The electrics box at the back of an outdoor mower needs a cover that sheds rain and carries the operator's controls. Heights count from the floor's underside, depths from the front wall. The box is 592 mm wide; its end walls are level at 180 mm to a depth of 90, slope to 106 mm at a depth of 172, and drop straight down. Two friction hinges of 3 N m each stand at the front top edge, 187 mm either side of the middle, and take M4 screws 30 mm apart, 16 mm behind the wall; an M6 thread in the middle of the rear, 14 mm up, locks the cover. A 2 mm steel rim, 16 mm deep, is welded to each end of the cover afterwards and hangs outside the end wall; a foam strip on the front wall seals the hinged edge. It carries a 22 mm stop button that can be struck from every side, and a 22 mm switch and a gauge with screws 44 mm apart, both read from behind. It should stay where it is left. 800 a year.

I fold top, slope and back from one sheet, so there is no seam for rain above the electrics. 2 mm DC01, laser-cut with all its holes, needs two bends and no tool of its own. At 594 mm it reaches 1 mm past each end wall, so the rims hang clear of the walls and swing without rubbing.

The stop button takes the 22.5 mm hole in the middle of the level top, where a hand reaches it from anywhere. Switch and gauge sit on the 42 degree slope, which faces an operator behind the mower.

The hinges must hold it open part way. The sheet weighs 0.310 × 0.594 × 0.002 × 7,850 = 2.9 kg, and its centre lies some 0.14 m from the hinge line: 4.0 N m at most, a little way open, against 6 for the pair. The two rims add 0.15 kg and 0.2 N m, which leaves room for the controls. Holes near the front edge take clinched M4 nuts for the hinges. The rear hole is 7.6 mm, so the lock screw finds its thread although sheet and hinges vary.

CAD program (CadQuery, mm):

```python
"""Lid."""

from math import atan2, cos, degrees, radians, sin, tan
import cadquery as cq

SHEET = 2
PLATE = 4
CLEAR = {4: 4.5, 5: 5.5, 6: 6.6, 8: 9, 10: 11}  # clearance holes, ISO 273
SIDES = (1, -1)  # left, right
RAIL_X = 300
GEARBOX_X = RAIL_X - PLATE
BOX_X, BOX_FRONT, BOX_REAR, BOX_FLOOR, BOX_TOP, BOX_RIDGE, BOX_EAVE = GEARBOX_X, 334, 508, 278, 460, 425, 385
LID_SCREW_Z = 292
HINGE_X = 187
HINGE_R = 5
HINGE_SCREW = 15
HINGE_REACH = 21
PANEL_HOLE, STOP_Y, KEY_SWITCH_X, GAUGE_X, GAUGE_SCREW = 22.5, 386, -205, -20, 22
SMALL_CLINCH_HOLE = 5.4

BOX_L, BOX_H = BOX_REAR - BOX_FRONT, BOX_TOP - BOX_FLOOR
RIDGE, EAVE = (BOX_RIDGE - BOX_FRONT, BOX_H), (BOX_L, BOX_EAVE - BOX_FLOOR)
SLOPE = degrees(atan2(RIDGE[1] - EAVE[1], EAVE[0] - RIDGE[0]))
SLOPE_PLANE = cq.Plane(
    origin=(0, (RIDGE[0] + EAVE[0]) / 2, (RIDGE[1] + EAVE[1]) / 2),
    xDir=(1, 0, 0),
    normal=(0, sin(radians(SLOPE)), cos(radians(SLOPE))),
)
HINGE_SCREW_XS = [s * HINGE_X + k * HINGE_SCREW for s in SIDES for k in SIDES]


def lid_line(inset):
    """The lid's top, slope and back, so far inside its outer face."""
    return [
        (0, BOX_H - inset),
        (RIDGE[0] - inset * tan(radians(SLOPE / 2)), BOX_H - inset),
        (BOX_L - inset, EAVE[1] - inset * tan(radians(45 - SLOPE / 2))),
        (BOX_L - inset, 0),
    ]


LID_X = BOX_X + 1

# folded sheet
outer, inner = lid_line(0), lid_line(SHEET)
lid = cq.Workplane("YZ").polyline(outer + inner[::-1]).close().extrude(LID_X, both=True)
for line, radius in ((outer, 2 * SHEET), (inner, SHEET)):
    for corner in line[1:3]:
        lid = lid.edges(cq.selectors.NearestToPointSelector((0, *corner))).fillet(radius)

# holes in the top
top = cq.Workplane("XY", origin=(0, 0, BOX_H))
lid = (
    lid.copyWorkplane(top)
    .pushPoints([(x, HINGE_REACH - HINGE_R) for x in HINGE_SCREW_XS])
    .circle(SMALL_CLINCH_HOLE / 2)
    .cutThruAll()
    .copyWorkplane(top)
    .pushPoints([(0, STOP_Y - BOX_FRONT)])
    .circle(PANEL_HOLE / 2)
    .cutThruAll()
)

# key switch and gauge in the slope
for x, d in ((KEY_SWITCH_X, PANEL_HOLE), (GAUGE_X, 12), *[(GAUGE_X + k * GAUGE_SCREW, CLEAR[4]) for k in SIDES]):
    lid = lid.copyWorkplane(cq.Workplane(SLOPE_PLANE)).pushPoints([(x, 0)]).circle(d / 2).cutThruAll()

# lid screw in the back
lid = (
    lid.copyWorkplane(cq.Workplane("XZ", origin=(0, BOX_L, 0)))
    .pushPoints([(0, LID_SCREW_Z - BOX_FLOOR)])
    .circle((CLEAR[6] + 1) / 2)
    .cutThruAll()
)

result = lid
```
